This is the lower half of a quadcopter's front left arm, with the foot it lands on. Origin: motor axis at floor level; x to the tail, y toward the body.

- Upper half: meets it at z = 24.5, or 22 beyond y = 13; pod radius 4.95. It has two flats 4.5 mm from the axis, on a 45 degree line from tail-outside to nose-inside. Each has a barb 1.6 wide, 0.45 proud, top at z = 28.2.
- Body tower: top at z = 16, with a 1.4 mm screw at (6.8, 16.9) and 1.4 mm pegs at (3.2, 18.3) and (10.4, 18.3). A post from above ends at z = 17.02 and clamps the leg.
- Body wall: near y = 14.7 the leg's root passes through an opening in it, from x = 2.4 to 11.2 at the bottom, which is at z = 16.
- Motor: 7 mm can, pressed into the upper half and ending at z = 15.1, up to 3.7 W of heat. Two 0.8 mm leads leave below and turn up toward the body, 52 degrees from x.
- The craft weighs 68 g and falls 0.75 m, at worst on one foot.
- 200,000 a year.

Landing loads enter at the foot and leave at the tower. The foot is a solid peg, 2.5 mm at its rounded tip and 3.7 mm at the pod. At the tower an ear, 1.05 mm thick, is squeezed by 0.03 mm between post and tower. Two holes fit the pegs tightly, so a sideways knock does not turn the leg about its screw.

The leg is moulded in ABS with walls of 0.9 to 1.05 mm. Two clips, 1.1 mm thick, reach up past the joint, and their windows snap over the barbs.

Inside the pod three ribs, a quarter turn apart, steady the can's lower end on three sides. Toward the groove only the upper half's grip holds it: the pod's wall is 0.4 mm away, but the leads in the groove have only about 0.15 mm of room, so a knock that shifts the can that way squeezes them first. The ribs' shelves lie 0.2 mm under the can and catch the motor in a hard landing, so its press fit does not bear the blow alone.

Four gabled windows near the bottom, 1.8 mm wide, let in cooling air; the peaked tops taper the opening. A groove in the wall, 1.9 mm wide, gives the two leads a way up beside the can.

The model, in CadQuery:

```python
"""Front left leg, drawn as the front right one and mirrored.

The origin is the brief's, but x runs along the clips, toward tail-outside: turn the result by -45 degrees about z for the brief's axes.
ARMS and SEAM_STEP are measured from the middle of the craft, on its right side.
"""

import math
import cadquery as cq

AXLE_Z = 22  # the body's two shells part at this height, and near them so do the arm's halves
MOTOR_X, MOTOR_Y = 30.5, 29.6
WALL = 0.9
SMALL_WALL = 1.05  # beam, groove and ear
DRAFT = 1
POST_DRAFT = 0.6
SHUT_DRAFT = 3  # edges of windows and steps at which a mould shuts steel on steel
PLAY = 0.1  # behind each catch and beside each guide, as much as a moulding strays
CLEAR_D = 1.7
ARM_LOW = 16
ARM_SEAM = 24.5
ARM_EDGE = 0.7
ARMS = {"front": dict(pod=(-MOTOR_X, MOTOR_Y), eye=(-23.7, 12.7), way=-52, clips=45,
                      outline=[(-19.3, 13.1), (-19.3, 18.5), (-22, 24.8), (-28.4, 31), (-33, 26.8), (-28.1, 17.5), (-28.1, 13.1)])}
ARM_KNEE = 2.5
SEAM_STEP = (16.6, 17.6)  # y between which the seam rises from the shells' to the arm's
PEG_D = 1.4
PEG_SPAN = 7.2
PEG_BACK = 1.4
PEG_GRIP = 0.02
EAR_W = 3.5
POD_R = 4.95
POD_TOP = 36
POD_BOTTOM = 8.6
POD_BELLY = 12
TAB_IN, TAB_OUT, TAB_W, TAB_TOP, TAB_WINDOW, TAB_CATCH = 4.55, 5.65, 4.4, 29.5, 1.8, 28.2
TAB_ROOT = 3.9
VENTS, VENT_R, VENT_W, VENT_TOP = 4, 2.9, 1.8, 12.6
POD_RIBS, POD_RIB_R, POD_RIB_T = 3, 2.7, 1.2
FOOT_ROOT_D, FOOT_TIP_D = 3.7, 2.5
GROOVE_W, GROOVE_R, GROOVE_Z, GROOVE_SLOPE = 1.9, 4.4, 12.8, 1.6  # way for the motor's leads
LIFT_MOTOR = (7, 20, 1, 5, 2.5)
MOTOR_FACE_Z = POD_TOP - WALL
SIDES = (-1, 1)


def lean(height, angle=DRAFT):
    """How far a drafted wall moves over a height."""
    return abs(height) * math.tan(math.radians(angle))


def inset(points, by):
    """An anticlockwise outline with every side moved inward."""
    moved = []
    for before, here, after in zip(points[-1:] + points[:-1], points, points[1:] + points[:1]):
        a, b = [cq.Vector(p[1] - q[1], q[0] - p[0], 0).normalized() for p, q in ((before, here), (here, after))]
        shift = (a + b) * (by / (1 + a.dot(b)))
        moved.append((here[0] + shift.x, here[1] + shift.y))
    return moved


def bar(plane, points, width):
    """A profile drawn on a plane and extruded evenly to both sides of it."""
    return plane.polyline(points).close().extrude(width / 2, both=True)


def turned(profile):
    return cq.Workplane("XZ").polyline(profile).close().revolve(360, (0, 0, 0), (0, 1, 0))


def spun(part, angle):
    return part.rotate((0, 0, 0), (0, 0, 1), angle)


def in_pod(end, point):
    """A point of the plan, seen from the pod with x along its clips."""
    arm = ARMS[end]
    x, y = point[0] - arm["pod"][0], point[1] - arm["pod"][1]
    turn = math.radians(arm["clips"])
    return x * math.cos(turn) + y * math.sin(turn), y * math.cos(turn) - x * math.sin(turn)


def arm_beam(end, depth):
    """The beam from the seam down to ARM_LOW, `depth` under its skin; its room runs out at the root."""
    outline, high = ARMS[end]["outline"], ARM_SEAM - ARM_LOW
    levels = [(0, depth), (high - depth, depth + lean(high - depth))] if depth else [(0, 0), (high - ARM_EDGE, lean(high - ARM_EDGE)), (high, ARM_EDGE * 0.7)]
    layers = []
    for rise, by in levels:
        points, root = inset(outline, by), outline[0][1] - (1 if depth else 0) - lean(rise, SHUT_DRAFT)
        points = [in_pod(end, p) for p in [(points[0][0], root), *points[1:-1], (points[-1][0], root)]]
        knees = [p for p in points[1:-1] if math.hypot(*p) > POD_R]
        layer = cq.Wire.makePolygon([cq.Vector(x, y, ARM_SEAM - rise) for x, y in points], close=True)
        corners = [min(layer.Vertices(), key=lambda v: math.dist((v.X, v.Y), knee)) for knee in knees]
        layers.append(layer.fillet2D(ARM_KNEE, corners))
    return cq.Workplane(obj=cq.Solid.makeLoft(layers, True))


def seam_step(end):
    """Near the root the arm's walls reach down to the shells' seam, and the leg's are that much lower."""
    x, (low, high) = ARMS[end]["eye"][0], SEAM_STEP
    step = bar(cq.Workplane("YZ", origin=(x, 0, 0)), [(0, AXLE_Z), (low, AXLE_Z), (high, ARM_SEAM), (0, ARM_SEAM)], 16)
    return spun(step, -ARMS[end]["clips"]).translate((*in_pod(end, (0, 0)), 0))


def lower_pod(depth):
    top, belly, bottom = POD_R - depth, POD_R - depth - lean(ARM_SEAM - POD_BELLY), POD_BOTTOM + depth * SMALL_WALL / WALL
    return (
        cq.Workplane("XZ")
        .moveTo(belly, POD_BELLY)
        .lineTo(top, ARM_SEAM)
        .lineTo(0, ARM_SEAM)
        .lineTo(0, bottom)
        .lineTo(belly - 1.7 + depth / 2, bottom)
        .radiusArc((belly, POD_BELLY), depth - 5.5)
        .close()
        .revolve(360, (0, 0, 0), (0, 1, 0))
    )


def lead_groove(end, grow=0):
    top = ARM_LOW + (0.5 if grow else 1.5)
    high = top - GROOVE_Z + grow
    wider = 2 * (grow + lean(high))
    groove = (
        cq.Workplane("XY", origin=((2 + GROOVE_R) / 2, 0, top))
        .rect(GROOVE_R - 2 + wider, GROOVE_W + wider)
        .extrude(-high, taper=DRAFT)
    )
    foot = GROOVE_R - GROOVE_SLOPE / 2 + 0.6 * grow
    room = turned([(0, GROOVE_Z - grow), (foot, GROOVE_Z - grow), (foot + 4, GROOVE_Z - grow + 8), (0, GROOVE_Z - grow + 8)])
    return spun(groove, ARMS[end]["way"] - ARMS[end]["clips"]).intersect(room)


def pod_vent():
    """A gabled window in the pod's lower taper."""
    half = VENT_W / 2
    return bar(cq.Workplane("YZ", origin=(VENT_R + 1.5, 0, 0)),
               [(-half, POD_BOTTOM - 1), (half, POD_BOTTOM - 1), (half - PLAY, VENT_TOP - 1), (0.25, VENT_TOP), (-0.25, VENT_TOP), (PLAY - half, VENT_TOP - 1)], 3)


def at_eye(end, part):
    """On the leg's underside at its screw, with the product's x and y."""
    return spun(part, -ARMS[end]["clips"]).translate((*in_pod(end, ARMS[end]["eye"]), ARM_LOW))


def arm_bottom(end):
    hole = (PEG_D - PEG_GRIP) / 2
    bottom = arm_beam(end, 0).union(lower_pod(0)).union(lead_groove(end, SMALL_WALL))
    bottom = bottom.cut(arm_beam(end, SMALL_WALL)).cut(seam_step(end))

    foot = (
        cq.Sketch()
        .polygon([(0, 0), (FOOT_TIP_D / 2, 0), (FOOT_ROOT_D / 2, POD_BOTTOM + PLAY), (0, POD_BOTTOM + PLAY), (0, 0)])
        .vertices(cq.selectors.NearestToPointSelector((FOOT_TIP_D / 2, 0, 0)))
        .fillet(0.7)
    )
    bottom = bottom.union(cq.Workplane("XZ").placeSketch(foot).revolve(360, (0, 0, 0), (0, 1, 0)))

    # clips that reach up over the top half's barbs
    clip = bar(cq.Workplane("XZ"),
               [(TAB_ROOT, ARM_SEAM - 3), (TAB_OUT - 0.1, ARM_SEAM - 1), (TAB_OUT, ARM_SEAM), (TAB_OUT, TAB_TOP), (TAB_IN + 0.35, TAB_TOP),
                (TAB_IN + lean(TAB_TOP - 0.5 - ARM_SEAM, POST_DRAFT), TAB_TOP - 0.5), (TAB_IN, ARM_SEAM), (TAB_ROOT, ARM_SEAM)], TAB_W)
    window = cq.Workplane("XY", origin=(TAB_IN - PLAY, 0, TAB_CATCH + PLAY - TAB_WINDOW)).box(
        TAB_OUT + 1 - TAB_IN + PLAY, TAB_WINDOW, TAB_WINDOW, centered=(False, True, False))
    clip = clip.cut(window)
    bottom = bottom.union(clip).union(spun(clip, 180))
    bottom = bottom.cut(lower_pod(WALL))

    # ribs that steady the motor's lower end on three sides and catch it in a hard landing
    can, end_z = LIFT_MOTOR[0] / 2, MOTOR_FACE_Z - LIFT_MOTOR[1] - 2 * PLAY
    rib = (
        cq.Workplane("XY", origin=((POD_RIB_R + POD_R) / 2, 0, POD_BOTTOM))
        .rect(POD_R - POD_RIB_R, POD_RIB_T)
        .extrude(end_z - POD_BOTTOM, taper=POST_DRAFT)
        .union(bar(cq.Workplane("XZ"), [(can, end_z), (POD_R, end_z), (POD_R, end_z + 1.7), (can + 0.25, end_z + 1.7), (can, end_z + 1.1)], SMALL_WALL))
        .intersect(lower_pod(WALL / 2))
    )
    for i in range(POD_RIBS):
        bottom = bottom.union(spun(rib, 90 * i))

    bottom = bottom.cut(lead_groove(end))
    for i in range(VENTS):
        bottom = bottom.cut(spun(pod_vent(), (180 + 360 * i) / VENTS))

    # the ear that is pegged and screwed to the lower shell
    ear = (
        cq.Workplane("XY")
        .rect(PEG_SPAN, 2 * PEG_BACK)
        .extrude(SMALL_WALL)
        .union(cq.Workplane("XY", origin=(0, -PEG_BACK, 0)).slot2D(PEG_SPAN + EAR_W, EAR_W).extrude(SMALL_WALL))
    )
    bottom = bottom.union(at_eye(end, ear))
    bottom = bottom.cut(at_eye(end, cq.Workplane("XY").circle(CLEAR_D / 2).extrude(1.5, both=True)))
    peg = turned([(0, 0), (hole + 0.15, 0), (hole, 0.15), (hole, SMALL_WALL), (0, SMALL_WALL)])
    for side in SIDES:
        bottom = bottom.cut(at_eye(end, peg.translate((side * PEG_SPAN / 2, -PEG_BACK, 0))))
    return bottom


piece = arm_bottom("front")

result = piece.mirror("XZ")
```
